This wall closes one end of the lower housing of a small tube heater. Datum: the tube's axis, at the plane where floor, front wall and rear wall end. Those are painted steel sheet, and the wall is welded to them.

The housing is 380 wide, and its underside lies 332 below the axis. Its top edge is 1 below the axis, where a lid meets it. Front and rear walls have lips there, 20 wide, turned inward.

A loose fibre sleeve, 90 across, passes out through the wall on the axis. Its 104 rim starts 19.5 inside the datum plane and must not slide out.

Another heater's housing can come to 4.5 outside the datum plane. The wall carries at most 95 N from the lid, in air from the cooling fans. 60 a year.

With only 4.5 mm outside, the wall has to be thin and its outer face bare. I use 1.5 mm DC01 sheet, which leaves 3 mm to the next housing and welds readily to its neighbours.

A flat sheet would be floppy along its free top edge, and it would let the sleeve slide. So I fold a 20 mm lip inward there. It stiffens the edge and ends 1 mm short of the sleeve's rim, which it catches by almost 7 mm. A half-round cut of 90.3 diameter through wall and lip seats the sleeve.

The lip is 334 long and so fits between those of the front and rear walls with 3 mm at each end. Reliefs beside it let the brake fold it without tearing the corners. At 60 a year, laser and press brake need no tool of their own. The wall is coated with the welded housing.

The model, in FreeCAD:

```python
"""Preheater inner wall.

The origin is on the tube's axis, in the wall's outer face: 1.5 outside the datum plane, which lies at x = -1.5. +x points out of the housing.
"""

import math
import FreeCAD as App
import Part
from FreeCAD import Vector

BED_Z = 737
BED_TUBE = (60, 30)
DECK_T = 5
DECK_Z = BED_Z + BED_TUBE[1] + DECK_T
SHAFT_H = 27
SHAFT_Z = DECK_Z + SHAFT_H
BLOCK_TOP = 23
BAR_T = 12
AXIS_Z = 1166
HEATER_W, SHELL_T, SEAM = 380, 1.5, 1
BASE_Z = SHAFT_Z + BLOCK_TOP + BAR_T - AXIS_Z
LIP = 20
NECK_D = 90
NECK_SEAT_D = NECK_D + 0.3
HALF_W = HEATER_W / 2

run = HALF_W - LIP - 3

wall = Part.makeBox(SHELL_T, HEATER_W, -SEAM - BASE_Z, Vector(-SHELL_T, -HALF_W, BASE_Z))
corners = [e for e in wall.Edges if abs(e.Length - SHELL_T) < 1e-6 and e.CenterOfMass.z > -2 * SEAM]
wall = wall.makeFillet(2 * SHELL_T, corners)
wall = wall.cut(Part.makeBox(SHELL_T, 2 * run + 3, 11, Vector(-SHELL_T, -run - 1.5, -5.5)))  # bend reliefs

# The lip, with its bend about (bend_x, bend_z)
r_in, r_out = SHELL_T, 2 * SHELL_T
bend_x, bend_z = -r_out, -SEAM - r_out
c = math.sqrt(0.5)


def at(x, z):
    return Vector(x, -run, z)


section = Part.Wire([
    Part.LineSegment(at(0, -20), at(0, bend_z)).toShape(),
    Part.Arc(at(0, bend_z), at(bend_x + r_out * c, bend_z + r_out * c), at(bend_x, -SEAM)).toShape(),
    Part.LineSegment(at(bend_x, -SEAM), at(-LIP, -SEAM)).toShape(),
    Part.LineSegment(at(-LIP, -SEAM), at(-LIP, -SEAM - SHELL_T)).toShape(),
    Part.LineSegment(at(-LIP, -SEAM - SHELL_T), at(bend_x, -SEAM - SHELL_T)).toShape(),
    Part.Arc(at(bend_x, -SEAM - SHELL_T), at(bend_x + r_in * c, bend_z + r_in * c), at(-SHELL_T, bend_z)).toShape(),
    Part.LineSegment(at(-SHELL_T, bend_z), at(-SHELL_T, -20)).toShape(),
    Part.LineSegment(at(-SHELL_T, -20), at(0, -20)).toShape(),
])
lip = Part.Face(section).extrude(Vector(0, 2 * run, 0))
wall = wall.fuse(lip).removeSplitter()

wall = wall.cut(Part.makeCylinder(NECK_SEAT_D / 2, 2 * LIP, Vector(-LIP, 0, 0), Vector(1, 0, 0)))

result = wall.removeSplitter()
Part.show(result)
```
